This is the colder of two regenerator cups in a helium cold head. The cup slides 20 mm at 72 strokes a minute in a 20 mm steel bore, between about 70 K and 15 K. The last 10 mm of the bore, at the cold end, are 20.2 mm. Only 1.5 W of cooling is available at the cold end, so little heat may creep along the wall.

It holds 38 g of fine metal shot, 6.7 cm³ when packed. A felt pad, 1.5 mm thick when squeezed, lies at each end of the shot, and beyond each pad is a porous disc 15 mm across and 2 mm thick.

A plug closes the warm end with 7 mm of M16 × 1 thread and a plain nose 3 mm long that presses on the first disc. From the plug's shoulder to the end of the cylinder is 63 mm at the top of the stroke. Gas must pass close to the cold wall on its way in and out. We need 300 a year.

The shot sets the length. In a 15 mm bore, 6.7 cm³ takes 38 mm; two pads, two discs, the plug's nose and its thread bring the bore to 55 mm. The nose matters because it holds the disc in the plain bore, beyond the thread, where shot could escape.

The cup is turned from phenolic laminate rod. Its wall beside the shot is 2.35 mm. In stainless steel that wall would leak 5 W/m·K × 128 mm² × 55 K / 55 mm = 0.64 W, over a third of the cooling; laminate leaks less than a tenth of that.

Outside it is 19.7 mm, 0.15 mm clear all round, and 62 mm long, which leaves 1 mm at the cold end. Past the last disc, four 2 mm ports open from a 4 mm deep space. The last 8 mm of the outside are 19.1 mm, so gas runs along the cold wall in a 0.45 mm gap, which widens to 0.55 mm at the top of the stroke, where the bore is 20.2 mm. The closed end is 3 mm thick.

CAD program (build123d, mm):

```python
"""Second displacer."""

from build123d import *

RUN_OUT = 2.5  # spare thread in a blind hole
DISPLACER2_D = 19.7
DISPLACER2_L = 62
THREAD2 = 16
BED2_D = 15
BED2_L = 41
SCREW2_L = 7
PLUG2_NOSE = 3
DISC_T = 2
PLENUM = 4
PORT2_D = 2
CAN_D = 120


def boss(d, z0, z1, at=((0, 0),), plane=Plane.XY, mode=Mode.ADD):
    with BuildSketch(plane.offset(z0)) as sketch:
        with Locations(*at):
            Circle(d / 2)
    extrude(sketch.sketch, z1 - z0, mode=mode)


def hole(d, z0, z1, at=((0, 0),), plane=Plane.XY):
    boss(d, z0, z1, at, plane, Mode.SUBTRACT)


def cross_hole(d, z, angle=0):
    hole(d, -CAN_D, CAN_D, plane=radial(angle, z))


def radial(angle, z):
    """A plane through the cup's axis that looks outward at this angle and height."""
    return Plane(Pos(0, 0, z) * Rot(0, 0, angle + 90) * Rot(90, 0, 0))


def displacer(d, length, thread, screw, bed_d, bed_l, port, nose=0):
    """A cup for a regenerator. Gas leaves by four ports and passes the cold wall in a narrow gap."""
    bed_end = screw + nose + bed_l + 2 * DISC_T
    boss(d, 0, bed_end - 1)
    boss(d - 0.6, bed_end - 1, length)
    hole(thread, 0, screw + RUN_OUT)
    hole(bed_d, 0, bed_end)
    hole(bed_d - 3, bed_end, bed_end + PLENUM)
    for angle in 0, 90:
        cross_hole(port, bed_end + PLENUM / 2, angle)


with BuildPart() as part:
    displacer(DISPLACER2_D, DISPLACER2_L, THREAD2, SCREW2_L, BED2_D, BED2_L, PORT2_D, PLUG2_NOSE)

result = part.part
```
